- Links the roll joint of a robot's wrist to its swing joint. One per robot, 400 a year.
- Datum: the wrist centre; x forward along the arm, y along the swing axis.
- Roll reducer: output face at x −283, register 156 mm, 12 M10 on a 134 mm circle.
- Swing reducer: face at y 55, 64 mm spigot, eight M12 on 96 mm.
- Opposite side, up to y −55: a 72 mm bearing, 12 mm wide, and a 65 mm seal.
- A 40 mm drive tube in a 62 mm sleeve comes in along x and meets mitre gears of 60 mm pitch diameter at the centre. The sleeve is held in a 66 mm bore; its collar, 75 mm across and 5 mm thick, ends flush with the roll reducer's face.
- The swinging part turns ±125°. It leaves 66 mm of radius round its axis, ±49 mm of height behind it and ±58 mm of width.
- Peak swing torque: 3.5 kN m. Oil inside, coolant outside.

The swing room squeezes this part from outside and the drive sleeve from inside. At its narrowest, 130 mm behind the swing axis, the neck is 88 × 90 mm round a 69 mm cored passage, so the wall is down to 9.5 mm.

Taken as a plain 88 mm tube, that section sees 3.5 × 10⁶ × 44 / 1.83 × 10⁶ = 84 MPa at peak torque. Ductile iron carries this with a good margin; an untreated aluminium casting would be near its yield. So it is iron, sand cast with a core.

The rear is a round flange of 178 mm, 34 mm thick, for the roll reducer. From there the body slims to the tongue and ends in a 124 mm hub, 110 mm wide. That leaves 3 mm to the swinging part at each side and 4 mm round the hub.

Pockets for the M10 heads are cored, which leaves only their floors to cut in a tight corner. Raw cast floors are not flat or square enough for preloaded screws. So each floor is cast 3 mm high and gets a spot-face 18 mm wide, cut with a back-facing tool through the 11 mm hole; 27 mm of iron stays under each head. Both reducer seats, the sleeve's bore and the bearing's bore are machined from three sides.

CAD program (FreeCAD, mm):

```python
"""Wrist neck."""

import math
import FreeCAD as App
import Part
from FreeCAD import Vector

FOREARM_L = 1200
STOCK = 3  # left on cast faces for machining
SEAT = 0.01
ARM_FRONT = 720
PLATE_X = ARM_FRONT - FOREARM_L
PLATE_T = 45
CASE_L = 120
NECK_X = -287
NECK_FLANGE_D = 178
NECK_FLANGE_T = 34
NECK_W = 110
NECK_R = 62
NECK_BORE = 66
TONGUE_ROWS = [(-250, -56, 56, -56, 56, 2.1, 0), (-205, -46, 46, -47, 47, 2.5, 0), (-130, -44, 44, -45, 45, 3, 0), (-20, -51, 51, -45, 45, 4, 0)]
CHEEK_OUT = 95
M10_CLEARANCE = 11
M10_HEAD = 16
M12_PITCH = 1.75
M12_CORE = 10.3


def polar(r, angle):
    return r * math.cos(math.radians(angle)), r * math.sin(math.radians(angle))


def circle_of(d, count, start=0):
    return [polar(d / 2, start + 360 * k / count) for k in range(count)]


def along_x(d, x0, x1, y=0, z=0):
    """A cylinder along X from x0 to x1."""
    return Part.makeCylinder(d / 2, x1 - x0, Vector(x0, y, z), Vector(1, 0, 0))


def along_y(d, y0, y1, x=0, z=0):
    """A cylinder along Y from y0 to y1."""
    return Part.makeCylinder(d / 2, y1 - y0, Vector(x, y0, z), Vector(0, 1, 0))


def turned(profile):
    """A solid of revolution about X through (radius, distance from NECK_X) points."""
    points = [Vector(NECK_X + z, r, 0) for r, z in profile]
    face = Part.Face(Part.makePolygon(points + points[:1]))
    return face.revolve(Vector(0, 0, 0), Vector(1, 0, 0), 360)


def spline(points, start, end):
    """A smooth cubic through the points at parameters 0, 1, 2 and so on, with these derivatives at its ends."""
    n = len(points) - 1
    last = points[-1] - end * (1 / 3)
    # each inner pole is d - e * the next pole
    rows = [(points[0] + start * (1 / 3), 0)]
    for i in range(1, n):
        a = 1 / 4 if i == 1 else 1 / 6
        c = 1 / 4 if i == n - 1 else 1 / 6
        d, e = rows[-1]
        pivot = 1 - a - c - a * e
        rows.append(((points[i] - d * a) * (1 / pivot), c / pivot))
    poles = [points[-1], last]
    for d, e in reversed(rows):
        poles.append(d - poles[-1] * e)
    poles.append(points[0])
    poles.reverse()
    curve = Part.BSplineCurve()
    curve.buildFromPolesMultsKnots(poles, [4] + [1] * (n - 1) + [4], [float(k) for k in range(n + 1)], False, 3)
    return curve.toShape()


def section(x, y0, y1, z0, z1, n, mid):
    """The outline across X at x: y0 to y1 wide at height mid, z0 to z1 high. n: 2 an ellipse, 6 nearly square."""
    y, half, edges = (y0 + y1) / 2, (y1 - y0) / 2, []
    for high in (z1 - mid, z0 - mid):
        turns = [k * math.pi / 400 for k in range(401)]
        rise = [abs(math.sin(t)) ** (2 / n) if 0 < k < 400 else 0 for k, t in enumerate(turns)]
        fine = [Vector(x, y + half * math.copysign(abs(math.cos(t)) ** (2 / n), math.cos(t)), mid + high * r) for t, r in zip(turns, rise)]
        run = [0]
        for a, b in zip(fine, fine[1:]):
            run.append(run[-1] + (b - a).Length)
        points = [fine[0]]
        for k in range(1, 16):
            s = run[-1] * k / 16
            i = sum(r <= s for r in run) - 1
            points.append(fine[i] + (fine[i + 1] - fine[i]) * ((s - run[i]) / (run[i + 1] - run[i])))
        points.append(fine[-1])
        speed = math.copysign(run[-1] / 16, high)
        edges.append(spline(points, Vector(0, 0, speed), Vector(0, 0, -speed)))
    return Part.Wire(edges)


def even(rows, count=16):
    """Rows at even steps, on curves that pass through the given ones and never overshoot them."""
    steps = [b[0] - a[0] for a, b in zip(rows, rows[1:])]
    rates = [[(v - u) / h for u, v in zip(a, b)] for a, b, h in zip(rows, rows[1:], steps)]
    slopes = [rates[0], *([2 * p * q / (p + q) if p * q > 0 else 0 for p, q in zip(a, b)] for a, b in zip(rates, rates[1:])), rates[-1]]
    out = []
    for i in range(count):
        s, k = i * sum(steps) / (count - 1), 0
        while k < len(steps) - 1 and s > steps[k]:
            s, k = s - steps[k], k + 1
        t, h = s / steps[k], steps[k]
        out.append([(1 + 2 * t) * (1 - t) ** 2 * a + t * (1 - t) ** 2 * h * p + t * t * (3 - 2 * t) * b + t * t * (t - 1) * h * q for a, b, p, q in zip(rows[k], rows[k + 1], slopes[k], slopes[k + 1])])
    return out


def body(rows):
    """A smooth solid along X through rows (x, y0, y1, z0, z1, n, mid)."""
    return Part.makeLoft([section(*row) for row in even(rows)], True, False, False, 8)


A4_OUT_D = 156
A4_FLANGE = 32  # from the output face back to the far side of the flange
A5_FLANGE = 40  # from the output face back to the near side of the flange
A5_LENGTH = 62
A4_X = PLATE_X + PLATE_T + CASE_L + A4_FLANGE
A5_Y = CHEEK_OUT - A5_FLANGE
A4_GRIP = 27
A4_HEADS_X = A4_X + A4_GRIP
A4_OUT_SCREWS = circle_of(134, 12, 15)
A5_OUT_SCREWS = circle_of(96, 8, 22.5)
A5_THREAD = 80 - A5_LENGTH + 2 * M12_PITCH


def neck_casting():
    flange = turned([(0, -STOCK), (NECK_FLANGE_D / 2, -STOCK), (NECK_FLANGE_D / 2, NECK_FLANGE_T), (40, NECK_FLANGE_T + 30), (0, NECK_FLANGE_T + 30)])
    rim = [e for e in flange.Edges if isinstance(e.Curve, Part.Circle) and abs(e.Curve.Center.x - NECK_X - NECK_FLANGE_T) < 1e-3]
    flange = flange.makeFillet(16, rim)
    eye = along_y(2 * NECK_R, -NECK_W / 2 - STOCK, NECK_W / 2 + STOCK)
    neck = flange.fuse(body(TONGUE_ROWS)).fuse(eye).removeSplitter()
    neck = neck.cut(turned([(0, -10), (NECK_BORE / 2 - STOCK, -10), (NECK_BORE / 2 - STOCK, 40), (NECK_BORE / 2 + 1.5, 46), (NECK_BORE / 2 + 1.5, -NECK_X - 22), (0, -NECK_X - 22)]))
    neck = neck.cut(along_y(2 * (32 - STOCK), -70, 70))
    for y, z in A4_OUT_SCREWS:
        neck = neck.cut(along_x(20, A4_HEADS_X + STOCK, A4_HEADS_X + STOCK + 36, y, z))  # cored, with stock on the floors
    return neck


NECK_CUTS = [
    along_x(NECK_FLANGE_D + 10, NECK_X - STOCK - 2, NECK_X),
    along_x(A4_OUT_D, A4_X - 9, A4_X),
    along_x(76, A4_X, A4_X + 5),
    along_x(NECK_BORE, NECK_X + 6, NECK_X + 46),
    along_y(2 * NECK_R + 8, -NECK_W / 2 - STOCK - 2, -NECK_W / 2),
    along_y(2 * NECK_R + 8, NECK_W / 2, NECK_W / 2 + STOCK + 2),
    along_y(72 - SEAT, -NECK_W / 2, -NECK_W / 2 + 12),
    along_y(64, 0, NECK_W / 2),
    along_y(65, -NECK_W / 2, 0),
]
for y, z in A4_OUT_SCREWS:
    NECK_CUTS.append(along_x(M10_CLEARANCE, A4_X - 1, A4_HEADS_X, y, z))
    NECK_CUTS.append(along_x(M10_HEAD + 2, A4_HEADS_X, A4_HEADS_X + STOCK + 2, y, z))  # spot-faces, cut from behind through the holes
for x, z in A5_OUT_SCREWS:
    NECK_CUTS.append(along_y(12, A5_Y - A5_THREAD, A5_Y, x, z))
    NECK_CUTS.append(along_y(M12_CORE, A5_Y - A5_THREAD - 2 * M12_PITCH, A5_Y, x, z))

neck = neck_casting()
for tool in NECK_CUTS:
    neck = neck.cut(tool)

result = neck.removeSplitter()
Part.show(result)
```
